In a baby monitor's handset, sound from a 1.8 mm port in the front wall has to reach a microphone on the circuit board without picking up the inside of the case. Taking the board's face as zero, the capsule is 4 mm across and 1.3 mm high, and the flat inside of the wall lies at 6.3 mm, on the same axis as the port. The part links the two and takes up tolerances in that distance; it must stay on the capsule while the board is handled, must not press on the capsule's face, and is needed 30,000 times a year.

Sealing at both ends calls for something soft, so this is a silicone sleeve, compression moulded on a stepped pin. It is 7.3 mm long when free and is squeezed by 1 mm between board and wall, about 14%, which covers the tolerances.

The lower bore is 3.7 mm for the 4 mm capsule. That 8% stretch holds the sleeve on while the board is turned over. This bore is 2.3 mm deep, 1 mm more than the capsule's height, so the squeeze brings the shoulder closer but does not load the capsule's face.

Above the shoulder the bore narrows to 2.4 mm, wider than the port, so a small offset between them does not block the sound. With 6 mm outside, the wall is 1.15 mm round the capsule and 1.8 mm above it, thick enough to fill in the mould and to stand upright under the squeeze.

CAD program (CadQuery, mm):

```python
"""Microphone boot."""

import cadquery as cq

FRONT = 8.4
WALL = 1.6
INSIDE = FRONT - WALL
BOARD_T = 1
BOARD_Z = BOARD_T / 2
MIC_H = 1.3
BOOT_D, BOOT_GRIP_D, BOOT_BORE, BOOT_SQUEEZE = 6, 3.7, 2.4, 1

boot = (
    cq.Workplane("XY")
    .circle(BOOT_D / 2)
    .circle(BOOT_BORE / 2)
    .extrude(INSIDE - BOARD_Z + BOOT_SQUEEZE)
)
grip = cq.Workplane("XY").circle(BOOT_GRIP_D / 2).extrude(MIC_H + BOOT_SQUEEZE)
boot = boot.cut(grip)  # it grips the capsule's side; the squeeze stays off its face

result = boot
```
